Design the cartridge for the outlet check valve of a hand dispenser. Distances run outward from the floor of its port.

- Port in a PTFE block: 3 mm hole in the floor, 11 mm bore to 1.5, M12 x 1 to 8.5, then open.
- It holds a glass seat (8.1 mm outside, 4 mm thick, flat end on the port's floor), a 5 mm ball and a spring: 4.4 mm outside, 12.5 mm free, 0.14 N/mm.
- The spring meets the ball 3 mm beyond the seat. The ball seals on a 3.5 mm circle and should open near 0.2 bar.
- The next part has a 17 mm recess from 9.5 to 15.5, where returning liquid must pass, then an 8.4 mm bore to 24.5, sealed by a 6 x 1.5 O-ring.
- Removal: 10.2 mm hexagon socket, 6 mm deep, with an 8.6 mm bore behind.
- 2 bar; pH 4 to 11; ethanol; 121 °C.
- 10,000 a year.

Putting seat, ball and spring in one screwed body lets the whole valve come out for cleaning. It is turned from PTFE, which resists the reagents and seals on the port's floor without a gasket.

Opening at 0.2 bar on a 3.5 mm circle takes about 0.2 N, or 1.5 mm of spring compression. The spring therefore works at 11 mm, which puts its floor at 18 mm. Its last 4 mm stand in a 4.8 mm pocket that keeps it central; the ball has a 6.5 mm chamber.

The thread runs from 3 to 9 mm, followed by a 10 mm hexagon up to 15 mm. That leaves a ring-shaped space in the recess for the returning liquid. The 8.2 mm spigot passes through the key and ends at 24 mm, 0.5 mm short of its bore's end. Its O-ring groove lies at 20 to 22 mm, beyond the spring pocket, so the wall under it is still 1.5 mm. The ring stands 9 mm outside, so the key's 8.6 mm bore squeezes it by 0.2 mm all round, less than the 0.3 mm in its working bore. It goes through with a push, but the edge of the key's bore must have a 0.5 mm chamfer, or it may cut the ring.

The model, in OpenSCAD:

```openscad
// Outlet body. Holds seat, ball and spring, and screws into the block until the seat's face seals; its spigot plugs into the next part.

$fn = 96;

LEAD_IN = 0.3;
SEAL_LEAD_IN = 0.5;
OUTLET_RING = [6, 1.5];
GROOVE_W = 2;
PORT_D = 12;
PORT_PITCH = 1;
WAY_D = 3;
CHAMBER_D = 6.5;
SEAT_D = 8;
SEAT_H = 4;
HEX_AF = 10;
HEX_H = 6;
SPRING_TO = 18;
POCKET_D = 4.8;
POCKET_H = 4;
OUTLET_THREAD = [3, 9];
SPIGOT_D = 8.2;
SPIGOT_L = 9;
OUTLET_GROOVE = 20;

start = OUTLET_THREAD[0];
hexagon = OUTLET_THREAD[1];
nose = (PORT_D - PORT_PITCH) / 2 - 0.2;
r = SPIGOT_D / 2;
end = hexagon + HEX_H + SPIGOT_L;
root = OUTLET_RING[0] / 2;
eps = 0.01;

module body() {
    translate([0, 0, hexagon])
        cylinder(h = HEX_H, d = HEX_AF / cos(30), $fn = 6);
    rotate_extrude()
        polygon([
            [0, 0], [nose, 0], [nose, start - 0.7],
            [PORT_D / 2, start], [PORT_D / 2, hexagon],
            [r, hexagon], [r, OUTLET_GROOVE],
            [root, OUTLET_GROOVE], [root, OUTLET_GROOVE + GROOVE_W],
            [r, OUTLET_GROOVE + GROOVE_W], [r, end - SEAL_LEAD_IN],
            [r - SEAL_LEAD_IN, end], [0, end]
        ]);
}

module bore() {
    rotate_extrude()
        polygon([
            [0, -eps], [SEAT_D / 2 + LEAD_IN, -eps],
            [SEAT_D / 2 + LEAD_IN, 0], [SEAT_D / 2, LEAD_IN],
            [SEAT_D / 2, SEAT_H], [CHAMBER_D / 2, SEAT_H],
            [CHAMBER_D / 2, SPRING_TO - POCKET_H],
            [POCKET_D / 2, SPRING_TO - POCKET_H],
            [POCKET_D / 2, SPRING_TO], [WAY_D / 2, SPRING_TO],
            [WAY_D / 2, end + eps], [0, end + eps]
        ]);
}

difference() {
    body();
    bore();
}
```
